Job: the swinging jaw of a welder's locking clamp. Coordinates are with the jaws shut, from the main pivot, x toward the handles' tail, y toward the fixed handle.

Tips: meet the other jaw at (-105, -28), 21 mm each side of the middle, 500 N each, faces sloping 25 degrees. A 20 mm torch nozzle has to pass between them, and sheet goes 45 mm in.

Pivots: 6.9 mm rivet shanks at the origin (3.7 kN) and at (-6.3, -40.2) (3.5 kN). At each, a handle's cheeks lie outside the jaw, 9.88 mm apart.

Travel: 49 degrees open, where it should stop on the fixed handle's edge, a straight line from (-6, -15.3) to (60, 7.2).

Spring: 8 mm coil of 1.3 mm wire, hooked at (5.6, -15.3), pulling up to 70 N toward (65, 26.6).

Light, kind to panels, and spatter must not stick. Yearly need 12,000.

A356-T6 sheds spatter, is softer than steel panel and keeps the weight down. Gravity die casting gives the curved fork in one piece with 1.5 degrees of draft.

Two prongs leave a slot of 28 mm, about 26 mm at its narrowest, and end in short, smooth toes. Where the slot begins to close, each prong is about 17 mm wide and 14 mm deep. There 500 N makes 15 N·m, about 30 MPa.

The hub is faced to 9.6 mm where the cheeks lie. The facing ends in a step, and this step meets the fixed handle's edge at 49 degrees, so the stop costs no extra piece. Both pivots are reamed to 7 mm in one set-up, for 0.1 mm of play. The main rivet bears at 3.7 kN / (6.9 × 9.6) = 56 MPa.

For the spring there is a 3 mm hole in a web thinned to 3 mm, with 10 mm wide recesses that clear the coils.

The part in CadQuery (millimetres):

```python
"""Moving jaw."""

import math

import cadquery as cq

A = (0, 0)
B = (4, -40.5)
AJAR, WIDEST = 14.5, 49
HUB = 9.6
PIVOT = 7
DRAFT = 1.5
JAW_SIDE = [(-109.5, -30, 2.2), (-95.5, -23.5, 14), (-63, -43.3, 32), (-40.5, -36.5, 19), (-22.5, 0, 20), (-7, 8.8, 15), (10.2, 8.5, 9), (9, -17, 4),
            (4.6, -21, 5), (3.2, -49.3, 9), (-25, -49.8, 60), (-68.5, -56.3, 28), (-90, -42.5, 40), (-97.5, -32.5, 5), (-107.3, -34.8, 2.2)]
JAW_PLAN = [(-114, 29, 0), (-62, 30.6, 100), (-34.5, 28.5, 9), (-28.5, 7, 3), (14, 7, 0)]
JAW_SPAN, JAW_SLOT, JAW_ROUND = (-57, 12), (-47.5, 30), 2


def turned(point, degrees):
    """A point turned about the origin."""
    (x, y), a = point, math.radians(degrees)
    return x * math.cos(a) - y * math.sin(a), x * math.sin(a) + y * math.cos(a)


def between(p, q, t):
    return p[0] + t * (q[0] - p[0]), p[1] + t * (q[1] - p[1])


JAW_B = turned(B, -AJAR)
EYE, EYE_HOLE, EYE_WEB = (5.6, -15.3), 3, 3  # for the spring
EYE_RECESS, EYE_ENTRY, EYE_RECESS_D = (7, -14.3), (17.5, -19.5), 10
COIL_RELIEF = (11.5, -8)  # the spring's first coils swing in here as the jaws shut
CHEEK = [(-26.3, 42, 0), (-26.3, 10, 40), (-6, -15.3, 15), (60, 7.2, 60), (72, 7.2, 0), (72, 42, 0)]
STOP = [turned(between(CHEEK[2], CHEEK[3], t), -WIDEST) for t in (0.25, 0.55)]  # where its edge meets the jaw's hub
PADS = [[(-36, -9, 0), (-24, -17, 10), (-10, -17.5, 10), (*STOP[0], 0), (*STOP[1], 0), (18, 16, 0), (-36, 16, 0)],
        [(16, -9.5, 0), (-16.8, -36, 10.5), (-16.8, -57, 0), (16, -57, 0)]]  # the hub is faced here for the two handles


def bends(corners):
    """Each corner's point, the directions into and out of it, and its radius."""
    points = [cq.Vector(x, y, 0) for x, y, _ in corners]
    for i, p in enumerate(points):
        into = (p - points[i - 1]).normalized()
        out = (points[(i + 1) % len(points)] - p).normalized()
        yield p, into, out, corners[i][2]


def outline(workplane, corners):
    """A closed wire through corners (x, y, radius)."""
    for i, (p, into, out, r) in enumerate(bends(corners)):
        half = into.getAngle(out) / 2
        start = p - into * (r * math.tan(half))
        workplane = workplane.lineTo(start.x, start.y) if i else workplane.moveTo(start.x, start.y)
        if r:
            end = p + out * (r * math.tan(half))
            mid = p + (out - into).normalized() * (r / math.cos(half) - r)
            workplane = workplane.threePointArc((mid.x, mid.y), (end.x, end.y))
    return workplane.close()


def both_halves(plan):
    return [*plan, *((x, -z, r) for x, z, r in reversed(plan))]


def narrowed(plan, inset):
    """A clockwise plan with its walls moved inward."""
    corners = []
    for p, into, out, r in bends(plan):
        along = into + out
        k = inset / (1 + into.dot(out))
        radius = r + math.copysign(inset, into.cross(out).z) if r else 0
        corners.append((p.x + k * along.y, p.y - k * along.x, radius))
    return corners


def upright(face):
    """Whether a face belongs to a jaw's side outline."""
    return all(abs(face.normalAt(v.Center()).z) < 1e-4 for v in face.Vertices())


def fork(side, plan, slot, back, front, radius):
    """A jaw's body: its side outline cut to its drafted plan, slotted, and rounded along its flanks."""
    throat, width = slot
    depth = front - back
    inset = depth * math.tan(math.radians(DRAFT))
    plan = both_halves(plan)

    # the plan narrows toward the front, the slot toward the back
    base = outline(cq.Workplane("XZ", origin=(0, back, 0)), plan)
    body = outline(base.workplane(offset=-depth), narrowed(plan, inset)).loft(ruled=True)
    slot_cut = (
        cq.Workplane("XZ", origin=(throat - 50, front, 0))
        .slot2D(100, width)
        .workplane(offset=depth)
        .slot2D(100 - 2 * inset, width - 2 * inset)
        .loft(ruled=True)
    )
    slab = outline(cq.Workplane("XY"), side).extrude(40, both=True)
    body = body.cut(slot_cut).intersect(slab)

    # the edges between the side outline and the flanks
    return (
        body.faces()
        .filter(upright)
        .edges()
        .filter(lambda e: abs(e.tangentAt(0.5).z) < 0.999)
        .fillet(radius)
    )


jaw = fork(JAW_SIDE, JAW_PLAN, JAW_SLOT, *JAW_SPAN, JAW_ROUND)

dx, dy = EYE_RECESS[0] - EYE_ENTRY[0], EYE_RECESS[1] - EYE_ENTRY[1]
for side in (1, -1):
    for pad in PADS:
        jaw = jaw.cut(outline(cq.Workplane("XY", origin=(0, 0, side * HUB / 2)), pad).extrude(side * 5))
    recess = (
        cq.Workplane("XY", origin=(*EYE_ENTRY, side * EYE_WEB / 2))
        .slot2D(2 * math.hypot(dx, dy) + EYE_RECESS_D, EYE_RECESS_D, math.degrees(math.atan2(dy, dx)))
        .extrude(side * 6)
    )
    jaw = jaw.cut(recess)

for points, diameter in (([A, JAW_B], PIVOT), ([EYE], EYE_HOLE), ([COIL_RELIEF], EYE_RECESS_D)):
    jaw = jaw.cut(cq.Workplane("XY").pushPoints(points).circle(diameter / 2).extrude(40, both=True))

result = jaw
```
